- Carries the gripper under a palletizing arm's wrist and turns with the last reducer.
- Datum: the reducer's output face, Z 0; the tool face looks down at Z -35.
- Reducer disc: 105 mm across, standing 6 mm out of the reducer's case, which doesn't turn with it; six M10 threads 18 mm deep at (±20.5, ±29.5) and (0, ±32). An O-ring of 36 mm bore in its face must be covered, to keep the grease in.
- Gripper: six M6 threads on a 100 mm circle, the first at 15°; a 6 H7 dowel hole on that circle at 0°; a 25 H7 bore, 8 mm deep.
- A 6 mm setting pin enters from the side at 90°, Z -10.
- Payload 8 kg; torque up to 230 N m.
- Oily dust, frequent gripper changes. 300 a year.

Grippers come and go, so the threads matter most. I choose 7075-T6 and make the M6 threads 13 mm deep. At 230 N m each screw sees 230 / (6 × 0.05) = 770 N, a light load. Both faces are turned from a blank 120 mm across, the holes are drilled on the mill, and the piece is anodised.

The top has a 4 mm deep recess that centres on the reducer's disc. The middle is left solid above the 25 mm bore, so it covers the O-ring and seals the grease.

The M10 heads must vanish behind the tool face. A ring-shaped relief, 20 mm deep between 35 and 89 mm diameter, takes all six and clears the outermost by 0.6 mm. The 15 mm left under the heads suits M10 × 30 screws, with 15 mm in the reducer. The setting pin's hole is reamed into the solid part, 10 mm deep.

The model, in OpenSCAD:

```openscad
// Tool flange.

$fn = 192;
eps = 0.01;

FLANGE_DROP = 120;
LEAD = 0.6;
PITCH = 1;        // M6
CLEARANCE = 11;   // M10
DRILL_POINT = 140;

// RV20E reducer
FLANGE_TO = 49;
CARRIER_D = 105;
CARRIER_SPOTS = [[20.5, 29.5], [0, 32]];
PILOT = 4;

ZERO_PIN = 6;

CAGE_SEAT = -36;
J4_CARRIER = CAGE_SEAT - FLANGE_TO;
J4_ZERO = -95;
FLANGE_D = 120;
FLANGE_EDGE = 1;
FLANGE_HEAD_SEAT = -15;
FLANGE_FACE = -FLANGE_DROP - J4_CARRIER;
TOOL_PCD = 100;
TOOL_BORE = 25;
TOOL_DOWEL = 6;
TOOL_DOWEL_ANGLE = 15;
RELIEF_D = 89;
RELIEF_INNER = 35;

// How far a drill's point reaches past its full diameter.
function tip(r) = r / tan(DRILL_POINT / 2);

// The two groups of three screws in a reducer's carrier.
function carrier_spots() = let (outer = CARRIER_SPOTS[0], middle = CARRIER_SPOTS[1]) [
    for (i = [-1, 1], j = [-1, 1]) [i * outer.x, j * outer.y],
    for (side = [1, -1]) [0, side * middle.y]
];

// The cutters have their face at z = 0 and go down from it.

module bore(d, depth, lead) {
    r = d / 2;
    rotate_extrude()
        polygon([[0, -depth], [r, -depth], [r, -lead], [r + lead, 0], [r + lead, eps], [0, eps]]);
}

module ring_bore(d, depth, inner) {
    difference() {
        translate([0, 0, -depth])
            cylinder(d = d, h = depth + eps);
        translate([0, 0, -depth - 1])
            cylinder(d = inner, h = depth + 2);
    }
}

module through_hole(d, depth) {
    translate([0, 0, -depth - eps])
        cylinder(d = d, h = depth + 2 * eps);
}

module blind_hole(d, depth) {
    r = d / 2;
    rotate_extrude()
        polygon([[0, -depth - tip(r)], [r, -depth], [r, eps], [0, eps]]);
}

module tapped(d, depth, pitch) {
    r = d / 2;
    core = r - pitch / 2;
    drilled = depth + 2 * pitch;  // how deep the tap drill's full diameter goes
    rotate_extrude()
        polygon([[0, -drilled - tip(core)], [core, -drilled], [core, -depth],
                 [r, -depth], [r, eps], [0, eps]]);
}

// Puts a cutter on a downward face.
module from_below(level, spot = [0, 0]) {
    translate([spot.x, spot.y, level])
        rotate([180, 0, 0])
            children();
}

module blank() {
    r = FLANGE_D / 2;
    rotate_extrude()
        polygon([
            [0, FLANGE_FACE], [r - FLANGE_EDGE, FLANGE_FACE], [r, FLANGE_FACE + FLANGE_EDGE],
            [r, PILOT - FLANGE_EDGE], [r - FLANGE_EDGE, PILOT], [0, PILOT]
        ]);
}

module flange() {
    difference() {
        blank();

        // pilot
        translate([0, 0, PILOT])
            bore(CARRIER_D, PILOT, LEAD);

        // centring
        from_below(FLANGE_FACE)
            bore(TOOL_BORE, 8, LEAD);

        // relief
        from_below(FLANGE_FACE)
            ring_bore(RELIEF_D, FLANGE_HEAD_SEAT - FLANGE_FACE, RELIEF_INNER);

        // carrier screws
        for (spot = carrier_spots())
            from_below(FLANGE_HEAD_SEAT, spot)
                through_hole(CLEARANCE, -FLANGE_HEAD_SEAT);

        // tool screws
        for (k = [0 : 5])
            rotate([0, 0, TOOL_DOWEL_ANGLE + 60 * k])
                from_below(FLANGE_FACE, [TOOL_PCD / 2, 0])
                    tapped(6, 13, PITCH);

        // tool dowel
        from_below(FLANGE_FACE, [TOOL_PCD / 2, 0])
            blind_hole(TOOL_DOWEL, 10);

        // zero pin
        translate([0, FLANGE_D / 2, J4_ZERO - J4_CARRIER])
            rotate([-90, 0, 0])
                blind_hole(ZERO_PIN, 10);
    }
}

flange();
```
